- Job: keeps rain and falling sand off the pin from which a blade's tilt actuator hangs, and comes off easily so that the pin can be reached.
- The pin sits between two upright aluminium plates, 9.5 mm thick, whose outer faces are 99.1 mm apart.
- Datum: the corner where the plates' level top edge would meet their vertical front edge. The back edge starts 54 mm behind it and slopes down and backward, 9° from upright.
- The 12 mm pin runs fore and aft, 26 mm below the top edge, from 6 to 54 mm behind the front.
- Each plate has an M5 thread through it, 27 mm behind the front and 18 mm below the top.
- The actuator swings slightly below the pin and must stay free.
- Its 7 mm lead rises in front of the plates, crosses loosely 23 mm above their top edge and drops behind them.
- No load but knocks. Five a year.

Shelter from above and from both sides is enough, so the cap is a U of 2.28 mm 5052 sheet, laser-cut and bent twice. Front and back stay open: the actuator can swing and water runs out.

- Inside it is 99.1 mm wide, the same as the upright, so the legs lie flat on the plates.
- The bends have a 6.35 mm inside radius. The roof therefore sits 6.35 mm above the plates' top edge; lower down, their square corners would foul the bends.
- The legs are 95 mm deep overall and lap the plates by 86 mm, so slanting rain can't drive in over the plates' top edges.
- The back edge is cut close to the plates' slope, so hardly anything sticks out behind to catch a lead.
- One 5.5 mm hole in each leg takes an M5 screw. With two screws out and the actuator's lead, which crosses 14 mm above the roof, pushed off to one side, the cap lifts off and the pin is in reach.
- The lead can sag onto the roof, so the roof's cut edges must be deburred before the cap is fitted.

The part in FreeCAD (millimetres):

```python
"""Tower cap. A hood over the top of the upright and its pin, drawn top down.
Z runs down from the roof's outer face, 8.63 above the plates' top edge. X runs forward; the plates' front edge is at X = 97.
TOWER_HIGH and the screw's 314 count up from the upright's foot, 332 below the plates' top edge."""

from math import radians, tan
import FreeCAD as App
import Part
from FreeCAD import Vector

T2 = 2.28
T10 = 9.53
PLATE_BEND_R = 6.35
TOWER_GAP = 80
TOWER_WALL = T10
TOWER_HALF = TOWER_GAP / 2 + TOWER_WALL
TOWER_HIGH = 332
TOWER_FRONT = 97
TOWER_LEAN = 81
TOWER_CAP_DEEP = 95
TOWER_CAP_SCREW = (70, 314)


def tower_back(z):
    return -10 + z / tan(radians(TOWER_LEAN)), z


half, bend = TOWER_HALF + T2, PLATE_BEND_R + T2
top, low = tower_back(TOWER_HIGH)[0], tower_back(TOWER_HIGH - TOWER_CAP_DEEP)[0]


def block(half, roof, r):
    """The cap's side view, extruded to half each way, with the roof's two long edges rounded."""
    points = [(top, roof), (TOWER_FRONT, roof), (TOWER_FRONT, TOWER_CAP_DEEP), (low, TOWER_CAP_DEEP), (top, bend + 3), (top, roof)]
    side = Part.Face(Part.makePolygon([Vector(x, -half, z) for x, z in points]))
    solid = side.extrude(Vector(0, 2 * half, 0))
    edges = [e for e in solid.Edges if e.BoundBox.XLength > 1 and e.CenterOfMass.z < roof + 0.01]
    return solid.makeFillet(r, edges)


part = block(half, 0, bend).cut(block(half - T2, T2, PLATE_BEND_R))
screw = Vector(TOWER_CAP_SCREW[0], -half, TOWER_HIGH + bend - TOWER_CAP_SCREW[1])
part = part.cut(Part.makeCylinder(5.5 / 2, 2 * half, screw, Vector(0, 1, 0)))

result = part
Part.show(result)
```
